Cold propane vapour leaves the evaporator of a refrigerated cart and has to reach the return pipe below. Design the pipe between them, 500 a year.

Coordinates from floor level under the cart's centre, x right, y to the rear, z up, mm. The evaporator's outlet is a copper tube, 7.94 outside, ending at x 325, y 215, z 610 and pointing along +x. The return pipe, of the same size, ends at x 515, y 215, z 300 and points up. Between them the pipe passes the store's floor, z 422 to 478, in a sleeve of 59 bore centred at x 515, y 229.

A 3 mm capillary is soldered along the pipe, and both get lagging with a 13 mm bore. The lower joint is brazed inside the cart, so it should need no separate fitting. Pressure reaches 2 MPa at rest.

Both neighbours are 7.94 mm tubes, so a larger pipe can serve as the socket for each. Copper tube of 9.52 x 0.7 mm has a bore of 8.12, which leaves 0.18 mm for braze metal. Each end laps its neighbour by 10 mm, and no couplings are needed.

The pipe starts at x 315, runs level to x 515 and turns straight down to z 290, all in the plane y 215. That takes one bend, with a 20 mm radius, about twice the diameter, which a tube bender makes without wrinkles. The upright leg passes the sleeve 14 mm off its centre, leaving room beside it for other lines.

With the 3 mm capillary against it the pair measures 12.5 mm across, so the 13 mm lagging closes round both. Copper also takes the solder and carries heat well between the two.

CAD program (OpenSCAD, mm):

```openscad
// Suction tail.

$fn = 96;

FIN_PITCH = 3;
FINS = 20;
PACKS = 10;
PACK_L = FINS * FIN_PITCH;
COIL_Y = 260;
COIL_Z = 580;
COIL_X = PACKS * PACK_L / 2;
COIL_PITCH = 30;
COIL_COLS = 4;
COIL_ROWS = 3;
SOCKET = 10;  // lap of the brazed joints
COIL_END = COIL_X + 25;  // open ends of the hairpins
TAIL = [9.52, 0.7];
PIPE_R = 20;
CHASE_AT = [515, 229];
SUCTION_JOINT_Z = 290;
eps = 0.01;

function tube_at(col, row, x = COIL_END) = [
    x,
    COIL_Y + (col - (COIL_COLS - 1) / 2) * COIL_PITCH,
    COIL_Z + (row - (COIL_ROWS - 1) / 2) * COIL_PITCH
];

// from the bottom up, so that liquid stays in the coil
CIRCUIT = [
    for (row = [0 : COIL_ROWS - 1])
        for (i = [0 : COIL_COLS - 1])
            tube_at(row % 2 == 0 ? COIL_COLS - 1 - i : i, row)
];
OUTLET = CIRCUIT[len(CIRCUIT) - 1];

x = OUTLET[0];
y = OUTLET[1];
z = OUTLET[2];
d = TAIL[0];
wall = TAIL[1];

// Round bar along the path of the tail, longer by over at both ends
module tail_path(r, over = 0) {
    bend_x = CHASE_AT[0] - PIPE_R;
    bend_z = z - PIPE_R;
    start_x = x - SOCKET - over;
    end_z = SUCTION_JOINT_Z - over;

    translate([start_x, y, z])
        rotate([0, 90, 0])
            cylinder(r = r, h = bend_x - start_x + eps);

    translate([bend_x, y, bend_z])
        rotate([90, 0, 0])
            rotate_extrude(angle = 90)
                translate([PIPE_R, 0])
                    circle(r = r);

    translate([CHASE_AT[0], y, end_z])
        cylinder(r = r, h = bend_z - end_z + eps);
}

difference() {
    tail_path(d / 2);
    tail_path(d / 2 - wall, over = 1);
}
```
